The push button in the belly of a small drone switches it on, and stops its motors in an emergency. A finger presses it upward from outside, and it works a tactile switch inside.

Heights are from the seat in the belly's guide, positive into the craft. Below the seat the guide is a bore of 8.4 mm, which opens through the belly's outside at −1.6 mm. Above it lies a recess 10.8 mm across and 1.5 mm deep. The switch's plunger, 3.5 mm across, waits at +2.0 mm on the same axis; it moves 0.25 mm and needs 3.4 N. The switch is screwed in after your part, from inside.

The button must not stand out of the belly, fall out, or hold the switch down when nobody presses. Grass and dust reach it. Quantity: 100,000 a year.

Because the switch goes in afterwards, the button can simply be dropped in from inside and trapped, with no clips. A flange 10.4 mm across and 1 mm thick rests on the seat and keeps it from falling out.

Below the flange an 8 mm body fills the guide with 0.2 mm of play all round, so some dust does not jam it. Its face ends 1.4 mm below the seat, about 0.2 mm inside the belly's surface.

A central stem 2 mm across rises to 1.7 mm above the seat. That leaves 0.3 mm before it meets the plunger, so the switch is never held down by tolerances. The whole stroke is 0.55 mm.

It is moulded in ABS. A solid plug would sink at the face, so the body is a cup with a 1.2 mm floor and walls of about 1 mm. One side of the flange is cut flat, 4.6 mm from the axis. The gate sits there, and its stub stays clear of the recess's wall.

The model, in build123d:

```python
"""Power button. A cup with a flange and a stem for the switch.

The model's z = 0 is the outer face, 1.4 mm below the guide's seat, and +z points into the craft.
BUTTON_Z, BUTTON_SEAT and SWITCH_Z count from a level 5.9 mm below the seat.
"""

from build123d import *

WALL = 1.2
BUTTON_D = 8
BUTTON_FLANGE = 10.4
BUTTON_Z = 4.5
BUTTON_SEAT = 5.9
BUTTON_PLAY = 0.3
GATE_FLAT = 4.6  # from the button's axis to the flat on its flange
SWITCH_H = 4.3
SWITCH_Z = 12.2

seat, top, radius = BUTTON_SEAT - BUTTON_Z, SWITCH_Z - SWITCH_H - BUTTON_PLAY - BUTTON_Z, BUTTON_D / 2
with BuildPart() as button:
    with BuildSketch(Plane.XZ):
        Polygon((0, 0), (radius - 0.3, 0), (radius, 0.3), (radius, seat), (BUTTON_FLANGE / 2, seat), (BUTTON_FLANGE / 2, seat + 1), (radius - 1, seat + 1),
                (radius - 1.1, WALL), (1.1, WALL), (1, top), (0, top), align=None)
    revolve(axis=Axis.Z)
    split(bisect_by=Plane.YZ.offset(GATE_FLAT), keep=Keep.BOTTOM)  # the flat keeps the gate's stub off the guide

result = button.part
```
